Please design the lowest ballast plate of a camera robot's floor platform. We need 12 a year.

Measure from the platform's centre, x across and y along. The deck above is 1,070 × 1,720 mm with R60 corners; nothing may stand out past it. The next plate's underside is 28 mm above the floor. Leave at least 8 mm of air below yours.

Round foot blocks, 150 mm across, hang under the deck at (±447, ±662). They end above this plate, but must come out downward past it for service. Levelling feet, 80 mm across, run from them to the floor at (±495, ±662). M16 floor anchors stand at (±495, ±530).

Deck and plates are bonded with structural epoxy into one slab. Sixteen M12 bolts come down from the deck and clamp the stack, also while the epoxy cures. They end 16 mm below the next plate, at (±500, ±430), (±335, ±662), (±500, ±790) and (±300, ±150). Nothing may project underneath.

The plate must weigh at least 200 kg, and a crane handles it alone while the stack is built.

The plate is there to be heavy and flat, so it is plain S235, laser cut, then drilled and tapped. Its upper face is blasted bare for the epoxy and gets no paint. At 18 mm thick it leaves 10 mm of air and weighs 1.56 m² × 18 mm × 7.85 = 220 kg.

It follows the deck's outline. A notch 170 mm deep and 290 mm long at each corner region clears the foot block by 7 mm on its inner side, and leaves the floor anchor open as well. There is a third notch, 240 mm long, in the middle of each side. Inner and outer notch corners are R20.

The sixteen bolt holes are tapped M12 right through. The bolts engage 16 mm of the 18, so no nuts hang below. Four more through holes, at (±300, ±290), are tapped M16 for eye bolts, which carry 55 kg each in a level lift.

The part in CadQuery (millimetres):

```python
"""Bottom plate. The lowest plate of ballast is tapped for the bolts. Its underside is on z = 0, which lies 10 above the floor."""

import cadquery as cq


def corners(x, y):
    return [(x, y), (-x, y), (-x, -y), (x, -y)]


DECK_W, DECK_L, DECK_R = 1070, 1720, 60
BALLAST_T = 18
NOTCH_DEPTH, NOTCH_R = 170, 20
NOTCHES = [(-610, 290), (0, 240), (610, 290)]  # middle and length; the feet stand in the outer ones
FEET = corners(447, 662)
LIFTING_SPOTS, LIFTING_THREAD = corners(300, 290), 16  # for eye bolts in each plate of ballast
BALLAST_SPOTS = corners(500, 430) + corners(335, FEET[0][1]) + corners(500, 790) + corners(300, 150)
BALLAST_THREAD = 12


plate = cq.Workplane("XY").rect(DECK_W, DECK_L).extrude(BALLAST_T)

for y, length in NOTCHES:
    notches = (
        cq.Workplane("XY")
        .pushPoints([(-DECK_W / 2, y), (DECK_W / 2, y)])
        .rect(2 * NOTCH_DEPTH, length)
        .extrude(BALLAST_T)
    )
    plate = plate.cut(notches)

plate = (
    plate.edges("|Z exc (<Y or >Y)").fillet(NOTCH_R)
    .edges("|Z and (<Y or >Y)").fillet(DECK_R)
)

result = (
    plate.faces(">Z").workplane(origin=(0, 0, 0))
    .pushPoints(BALLAST_SPOTS).hole(BALLAST_THREAD)
    .faces(">Z").workplane(origin=(0, 0, 0))
    .pushPoints(LIFTING_SPOTS).hole(LIFTING_THREAD)
)
```
